This lid covers a waste bin's mouth, sheds rain and is lifted by one hand at the front with no more than 15 N. Measured from the hinge axis, the tub's raised edge has its top 3 mm lower and runs from 63 to 436 mm forward, 362 mm wide; the flange outside it lies 16 mm lower and is 438 mm wide. Two handles, each from 28 to 159 mm off the centre plane, sit on the axis, and hands need the lid to stay 49 mm clear of it along both handles. A pin passes through each handle from outside, 18 mm thick at its outer end and 14 at its inner; its head bears at 167.5 mm from the centre plane and its barbs at 20. The lid swings to about 275 degrees, falls freely both ways, and can be 30 K colder than the tub. Make 100,000 a year.

A domed tray in injection-moulded HDPE, with a 3 mm wall, drains outward and weighs roughly 0.8 kg, which needs about 5 N at the front. The skirt hangs outside the tub's edge and reaches 10 mm below its top, so no gasket is needed; a drip rib inside leads condensation back into the tub. Eight small webs at the front rest on the edge.

Four ribs run back from the raised centre and end as ears. The inner ears stand 0.5 mm from the handles and locate the lid; the outer ones stand 1.5 mm off, because a lid 30 K colder than the tub shrinks by about 0.6 mm between them. Their bores are 14.4 and 18.4 mm.

A bridge grip, 21 mm wide, crosses each front corner above a hollow that gives the fingers 30 mm. Slides under the grips and through the ears free the moulding.

The model, in FreeCAD:

```python
"""Lid. x from its centre plane, z up from its lower edge, front toward -y; the hinge axis lies at y = 243, z = 13.

RIM_Z, HINGE_Z and LID_Z are heights above the ground.
"""

import FreeCAD as App
import Part
from FreeCAD import Vector
from math import asin, atan2, cos, degrees, radians, sin, tan

DRAFT, RIB_DRAFT, BLEND_R = 1, 0.55, 4
RIM_Z = 872
TUB_HALF, TUB_FRONT, TUB_REAR = 181, -193, 180
TUB_FRONT_R, TUB_REAR_R, TUB_BOW_R = 56, 45, 840
WATER_EDGE_H = 13
HINGE_Y, HINGE_Z = 243, 888
BAR_OUTER = 159
BAR_INNER = 28
PIN_D = 18
PIN_END_D = 14
PIN_PLAY = 0.4
LID_Z, LID_WALL = 875, 3
LID_HALF, LID_FRONT, LID_REAR, LID_R, LID_REAR_R, LID_BOW = 194, -203, 194, 60, 48, 4
BAND_H, BAND_STEP = 8, 1.5
SHOULDER_Z, SHOULDER_IN, SHOULDER_R = 27, 4, 8
CROWN_HALF, CROWN_FRONT, CROWN_REAR, CROWN_R, CROWN_BOW = 101, -155, 113, 25, 14
DECK_Z, CROWN_Z, CROWN_FLARE = 41, 57, 10
GRIP_AT, GRIP_ANGLE, GRIP_SPAN, GRIP_Z = (150, -138), 62, 84, 45
GRIP_W, GRIP_R, GRIP_LEAN, GRIP_FLUTE = 21, 3, 12, 2.2
GRIP_T = 6
HOLLOW_W, HOLLOW_BACK, HOLLOW_Z, HOLLOW_R, HOLLOW_FLARE = 72, 26, 15, 9, 18
EAR_T, EAR_R, EAR_BOSS, EAR_L = 5, 19, 5, 7
EAR_PLAY, EAR_FLOAT = 0.5, 1.5
EAR_BEND, EAR_BEND_R = (182, 41), 30  # where the outer rib turns toward the hinge: y, z
DRIP_IN, DRIP_T, DRIP_Z = 11, 2, 8  # drip rib
RESTS, REST_PITCH = 8, 24  # the shut lid lies on the water edge with these
EAR_Z = HINGE_Z - LID_Z
GRIP = App.Placement(Vector(*GRIP_AT, 0), App.Rotation(Vector(0, 0, 1), GRIP_ANGLE))  # the right grip: x along its bridge, -y toward the lid's corner
GRIP_SKEW = tan(radians(90 - GRIP_ANGLE + DRAFT))  # the rear leg and the wall beside it run along their slide, square to the lid's side
PIN_X, CATCH_X = BAR_OUTER + EAR_FLOAT + EAR_L, BAR_INNER - EAR_PLAY - EAR_L  # the ears' faces under the hinge pin's head and under its barbs
HAND = (1, -1)


def slope(angle):
    return tan(radians(angle))


def both(shape):
    """A right-hand feature and its left-hand twin."""
    return shape.fuse(shape.mirror(Vector(0, 0, 0), Vector(1, 0, 0)))


def middle(edge):
    return edge.valueAt(edge.getParameterByLength(edge.Length / 2))


def distance(shape, point):
    return shape.distToShape(Part.Vertex(point))[0]


def real_edges(shape):
    """The edges of a shape, without those shrunk to a point."""
    return [edge for edge in shape.Edges if not edge.Degenerated]


def new_edges(edges, *parts):
    """Those of the edges that lie on no edge of the parts."""
    old = Part.makeCompound([edge for part in parts for edge in real_edges(part)])
    return [edge for edge in edges if distance(old, middle(edge)) > 0.01]


def polygon(points, radii):
    """A closed outline with a radius for each corner, 0 for a sharp one."""
    corners = []
    for k, (point, radius) in enumerate(zip(points, radii)):
        back = (points[k - 1] - point).normalize()
        ahead = (points[(k + 1) % len(points)] - point).normalize()
        half = back.getAngle(ahead) / 2
        reach = radius / tan(half)
        crest = point + (back + ahead).normalize() * (radius / sin(half) - radius)
        corners.append((point + back * reach, crest, point + ahead * reach))
    edges = []
    for corner, following, radius in zip(corners, corners[1:] + corners[:1], radii[1:] + radii[:1]):
        edges.append(Part.LineSegment(corner[2], following[0]).toShape())
        if radius:
            edges.append(Part.Arc(*following).toShape())
    return Part.Wire(edges)


def plan(z, half, front, rear, front_r, rear_r, bow, inset=0):
    """A level outline with round corners and a bowed front."""
    half, front, rear = half - inset, front + inset, rear - inset
    front_r, rear_r = front_r - inset, rear_r - inset
    bow_r = (half**2 + bow**2) / (2 * bow)
    turn = asin((half - front_r) / (bow_r - front_r))  # from the middle of the bow to its end
    front_x, front_y = half - front_r, front + bow_r - (bow_r - front_r) * cos(turn)
    rear_x, rear_y = half - rear_r, rear - rear_r
    turn, up = degrees(turn), Vector(0, 0, 1)
    return Part.Wire([
        Part.LineSegment(Vector(half, front_y, z), Vector(half, rear_y, z)).toShape(),
        Part.makeCircle(rear_r, Vector(rear_x, rear_y, z), up, 0, 90),
        Part.LineSegment(Vector(rear_x, rear, z), Vector(-rear_x, rear, z)).toShape(),
        Part.makeCircle(rear_r, Vector(-rear_x, rear_y, z), up, 90, 180),
        Part.LineSegment(Vector(-half, rear_y, z), Vector(-half, front_y, z)).toShape(),
        Part.makeCircle(front_r, Vector(-front_x, front_y, z), up, 180, 270 - turn),
        Part.makeCircle(bow_r, Vector(0, front + bow_r, z), up, 270 - turn, 270 + turn),
        Part.makeCircle(front_r, Vector(front_x, front_y, z), up, 270 + turn, 360),
    ])


def tub_plan(z, inset=0):
    """The tub's rim, set in by inset, at height z of the lid."""
    return plan(z, TUB_HALF, TUB_FRONT, TUB_REAR, TUB_FRONT_R, TUB_REAR_R, TUB_HALF**2 / (2 * TUB_BOW_R), inset)


def hinge_core(d, x, start, end):
    """A drafted bore on the hinge's axis from start to end, d across at x and wider outward."""
    near, far = (d / 2 + (at - x) * slope(RIB_DRAFT) for at in (start, end))
    return Part.makeCone(near, far, end - start, Vector(start, HINGE_Y, EAR_Z), Vector(1, 0, 0))


def hollow(inset):
    """The finger hollow under the right grip; its floor drains toward the corner."""
    out = LID_R + 20
    outlines = []
    for z in (HOLLOW_Z - inset, CROWN_Z - 8):
        grow = inset + (z - HOLLOW_Z) * slope(HOLLOW_FLARE)
        half, back, kink = HOLLOW_W / 2 + grow, HOLLOW_BACK + grow, GRIP_W / 2 + 3 + grow / 4
        corners = [(half - 2, back), (1 - half, back), (-half - 3, -out), (half - 2 + (out + kink) * GRIP_SKEW, -out), (half - 2, kink)]
        level = GRIP.multiply(App.Placement(Vector(0, 0, z), App.Rotation(Vector(1, 0, 0), DRAFT)))
        outlines.append(polygon([level.multVec(Vector(x, y, 0)) for x, y in corners], [HOLLOW_R + grow / 2] * len(corners)))
    part = Part.makeLoft(outlines, True, True)
    floor = min(part.Faces, key=lambda face: face.CenterOfMass.z)
    return part.makeFillet(BLEND_R + inset, floor.Edges)


def arch(y, out):
    """The corners of a line round the right grip's bridge at y across it, out beyond its underside."""
    top, foot = GRIP_Z - y * slope(DRAFT) + out, (GRIP_Z - HOLLOW_Z) * slope(GRIP_LEAN)
    near, far, low = -GRIP_SPAN / 2 + y * slope(DRAFT) - out, GRIP_SPAN / 2 - y * GRIP_SKEW + out, HOLLOW_Z - LID_WALL / 2
    lean_in = -y * slope(2 * DRAFT) / (GRIP_W / 2)
    corners = ((far + foot, low), (far, top), (near, top), (near - foot, low))
    return [GRIP.multVec(Vector(x, y + (z - low) * lean_in, z)) for x, z in corners]


def band(y, thick):
    """The section of the right grip's bridge at y across it."""
    under, over = arch(y, 0), arch(y, thick)
    return polygon([*under, *reversed(over)], [0, GRIP_R, GRIP_R, 0, 0, GRIP_R + thick, GRIP_R + thick, 0])


def bridge():
    """The right grip: a strap, fluted along its top."""
    brims = [Part.makePolygon(arch(hand * GRIP_W / 2, GRIP_T)) for hand in HAND]
    bands = [band(y, thick) for y, thick in ((-GRIP_W / 2, GRIP_T), (0, GRIP_T - GRIP_FLUTE), (GRIP_W / 2, GRIP_T))]
    strap = Part.makeLoft(bands, True, False, False, 8)
    # The strap's round corners lie a little inside the brims' sharp ones
    edges = [edge for edge in real_edges(strap) if min(distance(brim, middle(edge)) for brim in brims) < 0.4 * GRIP_T]
    return strap.makeFillet(1, edges)


def lid_shell(inset):
    """The lid as a solid with its finger hollows, set in by inset: 0 for its outside, LID_WALL for the room under it."""
    edge = (LID_HALF, LID_FRONT, LID_REAR, LID_R, LID_REAR_R, LID_BOW)
    crown = (CROWN_HALF, CROWN_FRONT, CROWN_REAR, CROWN_R, CROWN_R, CROWN_BOW)
    shoulder_z, deck_z, crown_z = SHOULDER_Z - inset * 0.8, DECK_Z - inset * 1.1, CROWN_Z - inset
    outlines = [
        plan(-inset, *edge, inset),
        plan(BAND_H - inset / 2, *edge, inset + 0.3),
        plan(BAND_H + BAND_STEP - inset / 2, *edge, inset + BAND_STEP),
        plan(shoulder_z, *edge, inset + SHOULDER_IN),
        plan(deck_z, *crown, inset * 0.7 - CROWN_FLARE),
        plan(crown_z, *crown, inset / 2),
    ]
    shell = Part.makeLoft(outlines, True, True)
    for z, radius in ((shoulder_z, SHOULDER_R - inset), (deck_z, BLEND_R + inset), (crown_z, BLEND_R - inset)):
        shell = shell.makeFillet(radius, [e for e in real_edges(shell) if abs(e.CenterOfMass.z - z) < 0.01])
    hollows = both(hollow(inset))
    part = shell.cut(hollows)
    if not inset:
        part = part.makeFillet(1.5, new_edges(real_edges(part), shell, hollows))
    return part


def ear(start, x):
    """A rib of the lid that runs, in plan, from x = start under the crown to the hinge, and ends there as an ear at x."""
    root, end, half = CROWN_REAR - 10, HINGE_Y + 2 * EAR_R, EAR_T / 2
    turn = atan2(x - start, EAR_BEND[0] - root)
    thin = half - CROWN_Z * slope(RIB_DRAFT)
    straight = EAR_BEND[0] + EAR_BEND_R * tan(turn / 2) if turn else root - EAR_T  # y where the rib begins to run square to the hinge
    corners = [(-half, 0), (-thin, CROWN_Z), (thin, CROWN_Z), (half, 0), (thin, -CROWN_Z), (-thin, -CROWN_Z), (-half, 0)]
    section = Part.Face(Part.makePolygon([Vector(x + across, straight, EAR_Z + up) for across, up in corners]))
    plate = section.extrude(Vector(0, end - straight, 0))
    if turn:
        centre, axis = Vector(x - EAR_BEND_R, straight, 0), Vector(0, 0, -1)
        bend = section.revolve(centre, axis, degrees(turn))
        length = (EAR_BEND[0] - root + EAR_T) / cos(turn) - EAR_BEND_R * tan(turn / 2)
        slant = section.rotated(centre, axis, degrees(turn)).extrude(Vector(-length * sin(turn), -length * cos(turn), 0))
        plate = plate.multiFuse([bend, slant])
    outline = [(root, CROWN_Z - 4), EAR_BEND, (HINGE_Y + EAR_R / 2, EAR_Z + EAR_R - 1), (HINGE_Y + EAR_R + 4, EAR_Z), (HINGE_Y + EAR_R / 3, EAR_Z - EAR_R), (LID_REAR + 2, 0), (root, 0)]
    outline = polygon([Vector(0, y, z) for y, z in outline], [0, 0, EAR_R / 2, EAR_R / 2, EAR_R / 2, 0, 0])
    return plate.common(Part.Face(outline).extrude(Vector(LID_HALF, 0, 0)))


def ear_core(end):
    """The stepped bore through the two right ears, out to x = end."""
    return hinge_core(PIN_END_D + PIN_PLAY, CATCH_X, CATCH_X - EAR_L, BAR_OUTER).fuse(hinge_core(PIN_D + PIN_PLAY, BAR_OUTER, BAR_OUTER - EAR_L, end))


def hinge_ribs():
    """The two right ribs from the crown to the hinge; the outer one runs out at a slant."""
    outer, inner = BAR_OUTER + EAR_FLOAT + EAR_T / 2, BAR_INNER - EAR_PLAY - EAR_T / 2
    ribs = ear(inner, inner).fuse(ear(CROWN_HALF - 10, outer))
    for x, way, pin in ((outer, 1, PIN_D), (inner, -1, PIN_END_D)):
        ribs = ribs.fuse(Part.makeCylinder(pin / 2 + EAR_BOSS, EAR_L - EAR_T / 2, Vector(x, HINGE_Y, EAR_Z), Vector(way, 0, 0)))
    return ribs.cut(ear_core(PIN_X + 1))


def rest(x):
    """A web between the lid's front skirt and its drip rib."""
    low, back = RIM_Z + WATER_EDGE_H - LID_Z, TUB_FRONT + x**2 / (2 * TUB_BOW_R) + DRIP_IN + DRIP_T / 2
    root, root_z = DRIP_T / 2, low + BAND_H
    foot, top = root - (root_z - low) * slope(RIB_DRAFT), root - (DECK_Z - root_z) * slope(RIB_DRAFT)
    corners = [(-foot, low), (foot, low), (root, root_z), (top, DECK_Z), (-top, DECK_Z), (-root, root_z), (-foot, low)]
    section = Part.Face(Part.makePolygon([Vector(x + across, back, z) for across, z in corners]))
    return section.extrude(Vector(0, LID_FRONT - back, 0))


shell, grips, ribs = lid_shell(0), both(bridge()), both(hinge_ribs())
lid = shell.fuse(ribs).removeSplitter()
flanks = [edge for edge in real_edges(lid) if abs(middle(edge).x) > BAR_INNER and BAND_H + BAND_STEP < middle(edge).z < CROWN_Z - 7]
lid = lid.makeFillet(LID_WALL / 2, new_edges(flanks, shell, ribs)).fuse(grips)

# Drip rib, and the rests that lie on the water edge
outside, inside = (
    Part.makeLoft([tub_plan(DRIP_Z, inset - grow), tub_plan(DECK_Z, inset + grow)], True, True)
    for inset, grow in ((DRIP_IN, -0.3), (DRIP_IN + DRIP_T, 0.3))
)
drip = outside.cut(inside)
for k in range(RESTS):
    drip = drip.fuse(rest((k - (RESTS - 1) / 2) * REST_PITCH))

result = lid.cut(lid_shell(LID_WALL).cut(drip))
Part.show(result)
```
